- Takes the moving hook of a return spring on the rocker that lifts a breaker pole's contacts open.
- It stands square on a 3 mm steel plate with a 5.5 mm hole. Datum: the plate's face towards the pole's middle, where the spring lies.
- The hook is 1.6 mm wire with an eye 9 mm wide. Its centre line must stay 6.5 mm inside the datum face, in line with the spring's other end.
- The spring pulls across the post with about 19 N at rest and 65 N when the contacts are closed.
- The rocker turns about 25 degrees at each operation, and the hook must swivel without climbing off.
- The post is fitted after the plate has been brazed and plated, and the spring is hooked on last, by hand.
- Dry indoor air. 3,000 a year.

The hook needs a groove to swivel in, and the plate needs something to clamp. I turn both on one piece of free-cutting steel: an 8 mm post with an M5 stud.

The post is 12.5 mm long. Its neck is 5 mm in diameter and 2 mm wide, centred 6.5 mm from the shoulder, so the 1.6 mm wire has 0.4 mm of side play and stays in line. The 8 mm collar at the free end still passes through the hook's 9 mm eye, and the pull then seats the wire in the neck.

The stud is 9 mm long. After the 3 mm plate, 6 mm is left for a standard M5 nut of 4.7 mm. A nut lets the post go in after plating, which welding would not.

The thread's core of about 4 mm is the weakest section. If it took all the bending, 65 × 6.5 / 6.4 mm³ = 66 MPa. In practice the clamped shoulder takes much of that. The post is zinc-plated.

CAD program (FreeCAD, mm):

```python
"""Rocker post."""

import FreeCAD as App
import Part
from FreeCAD import Vector

PIN_CHAMFER = 0.5
ROCKER_X = 41.5
POST_D, POST_NECK, POST_NECK_W, POST_STUD, POST_END_X, RETURN_X = 8, 5, 2, 9, 29, 35


def ring(outside, bore, length):
    outer = Part.makeCylinder(outside / 2, length)
    return outer.cut(Part.makeCylinder(bore / 2, length))


shoulder_x = ROCKER_X

post_length = shoulder_x - POST_END_X
part = Part.makeCylinder(POST_D / 2, post_length, Vector(0, 0, -post_length))
part = part.fuse(Part.makeCylinder(5 / 2, POST_STUD)).removeSplitter()
top = [e for e in part.Edges if abs(e.BoundBox.ZMin - POST_STUD) < 0.01]
part = part.makeChamfer(PIN_CHAMFER, top)
neck = ring(POST_D + 1, POST_NECK, POST_NECK_W)
neck.translate(Vector(0, 0, RETURN_X - shoulder_x - POST_NECK_W / 2))
part = part.cut(neck)

result = part
Part.show(result)
```
